- Body of a toy brick that holds an on/off switch and passes current from end to end.
- Datum: centre of its base.
- Below: up to seven studs, 4.9 × 1.8 mm, at 8 mm pitch; here they stand at ±24, 8 and 16 mm. The end ones are metal; a spring finger beside each reaches 2.7 mm outward from its axis, and 3.0 mm at its tip.
- Top at 12.8 mm: metal posts with 2.4 mm shanks at ±24 mm. Bricks sit on studs at 0, 8 and 16 mm.
- Switch: 8.5 × 3.7 × 3.5 mm, centred at −15 mm, fitted from below. Its lever, 2 × 1.5 mm, rises 4 mm above it and slides 2 mm. A fingertip must reach it.
- Under the switch: strips 2.8 mm wide, then a keeper 10 × 4.7 mm.
- Room: 8.2 mm between the bricks alongside.
- 20,000 a year.

Switch, strips and keeper go in from below, so the shell is one ABS moulding, 55.8 × 7.8 mm, open underneath. Under a 1.2 mm roof the 3.5 mm switch puts the strips at 12.8 − 4.7 = 8.1 mm.

Tubes or pins between the studs would block the strips. Instead, small ribs on the side walls and slanted corners at the ends grip the studs and leave a 3.2 mm channel down the middle. The stud places at −16 and −8 mm have no ribs, so switch and keeper can pass. The end walls are recessed to 2.8 mm from the stud's axis, just behind the fingers, and wider at the mouth for their tips.

The roof has a slot of 5 × 2.5 mm, which leaves the lever 0.5 mm all round its travel. The lever stands 2.8 mm proud. There are only three plastic studs on top; the places at −16 and −8 mm are left bare for the fingertip.

The part in CadQuery (millimetres):

```python
"""Switch shell."""

import math
import cadquery as cq

PITCH = 8
PLATE = 3.2  # height of one level; a brick is three
GAP = 0.1  # each side, inside the grid
STUD_D, STUD_H = 4.9, 1.8
CLUTCH = 4.8  # width of what grips a stud; the grip asks for brick moulds, which hold 0.02
GRIP_H = 2  # the straight part of an underside
ROOF = 1.2
LEAD_IN = 0.3
DRAFT, ROUND_DRAFT = 0.5, 0.8  # on flat walls and on round cores
FINGER_KNEE = 0.9
FINGER_ROOM, FINGER_MOUTH = 2.8, 3.2  # depth of its recess in the end wall, from the stud's axis
CHANNEL_W = 3.2  # the strip's way in, between the ribs
CORNER_GRIP, SHELL_RIB_W = 4.88, 0.6  # across the slanted corners and ribs that centre a block on each stud; a rib's crest
TERMINAL_HOLE = 2.45
SWITCH_STUDS, SWITCH_LEVELS, SWITCH_X = 7, 4, -15  # the lever stands a fingertip behind the bricks on top
SWITCH_H = 3.5
SWITCH_LEVER_X = 2
SWITCH_LEVER_Y = 1.5
SWITCH_TRAVEL = 2
SWITCH_SEAT = SWITCH_LEVELS * PLATE - ROOF - SWITCH_H
KEEPER_L = 10
LEAN = math.tan(math.radians(ROUND_DRAFT))


def span(n):
    return n * PITCH - 2 * GAP


def grid(nx, ny, z=0):
    return [((i - (nx - 1) / 2) * PITCH, (j - (ny - 1) / 2) * PITCH, z) for i in range(nx) for j in range(ny)]


def turned(*points):
    """A solid of revolution about z from (radius, z) corners."""
    return cq.Workplane("XZ").polyline(points).close().revolve(360, (0, 0, 0), (0, 1, 0))


def spigot(d, h):
    return turned((0, 0), (d / 2, 0), (d / 2, h - LEAD_IN), (d / 2 - LEAD_IN, h), (0, h))


def block(length, width, height, draft=DRAFT):
    return cq.Workplane("XY").rect(length, width).extrude(height, taper=draft)


def contact_room(n, seat, ribs):
    """The room under the switch block: walls, ribs and slanted corners grip the studs, and each end wall is recessed for a finger.

    ribs: (x of a stud, side of it) for each pair of ribs."""
    end, draft = (n - 1) * PITCH / 2, (seat - GRIP_H) * math.tan(math.radians(DRAFT))
    sections = []
    for z, depth, inset in ((0, FINGER_MOUTH, 0), (FINGER_KNEE, FINGER_ROOM, 0), (GRIP_H, FINGER_ROOM, 0), (seat, FINGER_ROOM, draft)):
        wall, slot, corner = CLUTCH / 2 - inset, CHANNEL_W / 2 - inset, (CORNER_GRIP / 2 - inset) * math.sqrt(2)
        flank, back = [(corner - wall, wall), (corner - slot, slot)], corner - slot + SHELL_RIB_W + 2 * inset
        edge = [(way * (end + x), y) for way in (-1, 1) for x, y in (*flank, (depth - inset, slot))]
        edge += [(at + way * x, y) for at, way in ribs for x, y in (*flank, (back, slot), (back + LEAD_IN, wall))]
        edge.sort()
        outline = [(x, -y) for x, y in edge] + edge[::-1]
        sections.append(cq.Wire.makePolygon([cq.Vector(x, y, z) for x, y in outline], close=True))
    return cq.Workplane(obj=cq.Solid.makeLoft(sections, True))


def contact_shell(n, levels, seat, studs, ribless=()):
    """The shell of the switch block: a hole for a metal stud at each end, over the seat of the strip."""
    height, ends = levels * PLATE, (n - 1) * PITCH
    ribs = [(x, way) for k, (x, _, _) in enumerate(grid(n, 1)) for way in (-1, 1) if 0 <= k + way < n and k not in ribless]
    shell = block(span(n), span(1), height).cut(contact_room(n, seat, ribs))
    for x in (-ends / 2, ends / 2):
        shell = shell.cut(terminal_hole(height - seat).translate((x, 0, seat)))
    for at in studs:
        shell = shell.union(spigot(STUD_D, STUD_H).translate(at))
    return shell


def terminal_hole(depth):
    r = TERMINAL_HOLE / 2
    return turned((0, 0), (r + (depth - ROOF / 2) * LEAN, 0), (r, depth - ROOF / 2), (r, depth), (0, depth))


SWITCH_TOP_STUDS = grid(SWITCH_STUDS, 1, SWITCH_LEVELS * PLATE)[3:-1]

# cored between the bosses of the two posts, and wider for the switch
core = block((SWITCH_STUDS - 1) * PITCH - STUD_D, CHANNEL_W - 2 * GAP, SWITCH_H).translate((0, 0, SWITCH_SEAT))
keeper = block(KEEPER_L, CLUTCH - 2 * GAP, SWITCH_H).translate((SWITCH_X, 0, SWITCH_SEAT))
lever = (
    cq.Workplane("XY")
    .box(SWITCH_LEVER_X + SWITCH_TRAVEL + 1, SWITCH_LEVER_Y + 1, ROOF, centered=(True, True, False))
    .translate((SWITCH_X, 0, SWITCH_LEVELS * PLATE - ROOF))
)

result = (
    contact_shell(SWITCH_STUDS, SWITCH_LEVELS, SWITCH_SEAT, SWITCH_TOP_STUDS, ribless=(1, 2))  # the switch goes in over these studs
    .cut(core)
    .cut(keeper)
    .cut(lever)
)
```
